Wire wound on a motor's inner stator must not touch or be cut by the iron at either end of the stack. From the stack's end face and the motor axis: 18 poles, 9 mm wide, stand every 20°, with slots from radius 35 to 47.7 mm; slot liners rise 2.5 mm above the face; each coil of 0.63 mm wire fills radii 35.3 to 46.5 mm and builds up from 0.8 to 2.8 mm towards the outside. A fixed shaft shoulder reaches radius 30 mm, the rotor's face runs at radius 50 mm, and turning parts pass 8.5 mm above the iron. Windings are fed from a 200 V drive and cut off at 110 °C; 2,000 pieces are needed a year.

One moulded ring covers all 18 poles, and the same piece turned over serves the other end. Glass-filled, flame-retardant PBT stands the winding heat and the pull of the wire.

Each pole gets a cap 9 mm wide and 3.5 mm high. Its upper edges have a 1 mm radius that begins where the liner ends, at 2.5 mm, so the wire bends over plastic and never over a sheet edge.

At the outer end a tab 1.8 mm thick rises to 6.3 mm, level with the full coil. It stops the end turns from sliding towards the rotor and stays 1.3 mm clear of it at the corners. The coil has 0.2 mm of room against it.

A rim from radius 32 to 34.8 mm joins the caps inside the coils and clears the shaft shoulder by 2 mm. The underside is flat and all walls have 1° of draft, so a simple two-part mould releases it.

CAD program (CadQuery, mm):

```python
"""Inner insulator."""

from math import radians, tan
import cadquery as cq

DRAFT = 1  # degrees, on mouldings
POLES = 18
INNER = dict(shoe=47.7, floor=35, pole=9)
INNER_COIL = ((35.3, 0.8), (46.5, 2.8))  # 34 turns of 0.63 wire
LINER_OUT = 2.5
INSULATOR_R, INSULATOR_TAB, COIL_ROOM = 1, 1.8, 0.2  # edge under the wire, and the tab that keeps the end turns from the rotor
INNER_RIM = (64, 69.6)
INSULATOR_T = LINER_OUT + INSULATOR_R
POLE_PITCH = 360 / POLES
FIRST_POLE = POLE_PITCH / 2  # +x lies midway between two poles


def into_slot(stator):
    """1 if the slots run outward from the pole shoes, -1 if inward."""
    return 1 if stator["floor"] > stator["shoe"] else -1


stator = INNER
rim = INNER_RIM
coil_end = INNER_COIL[1]

(x, build), way, lean = coil_end, into_slot(stator), INSULATOR_T * tan(radians(DRAFT))
tab = x - way * (COIL_ROOM + INSULATOR_TAB / 2)
half = stator["pole"] / 2
cap = (
    cq.Workplane("YZ")
    .workplane(offset=tab)
    .polyline([(-half, 0), (half, 0), (half - lean, INSULATOR_T), (-half + lean, INSULATOR_T)])
    .close()
    .extrude(sum(rim) / 4 - tab)
    .edges("|X and >Z")
    .fillet(INSULATOR_R)
)
cap = cap.union(
    cq.Workplane("XY")
    .center(tab, 0)
    .rect(INSULATOR_TAB, stator["pole"])
    .extrude(INSULATOR_T + build, taper=DRAFT)
)

inner, outer = rim[0] / 2, rim[1] / 2
plate = (
    cq.Workplane("XZ")
    .polyline([(inner, 0), (outer, 0), (outer - lean, INSULATOR_T), (inner + lean, INSULATOR_T)])
    .close()
    .revolve(360, (0, 0, 0), (0, 1, 0))
)
for k in range(POLES):
    plate = plate.union(cap.rotate((0, 0, 0), (0, 0, 1), FIRST_POLE + k * POLE_PITCH))

result = plate
```
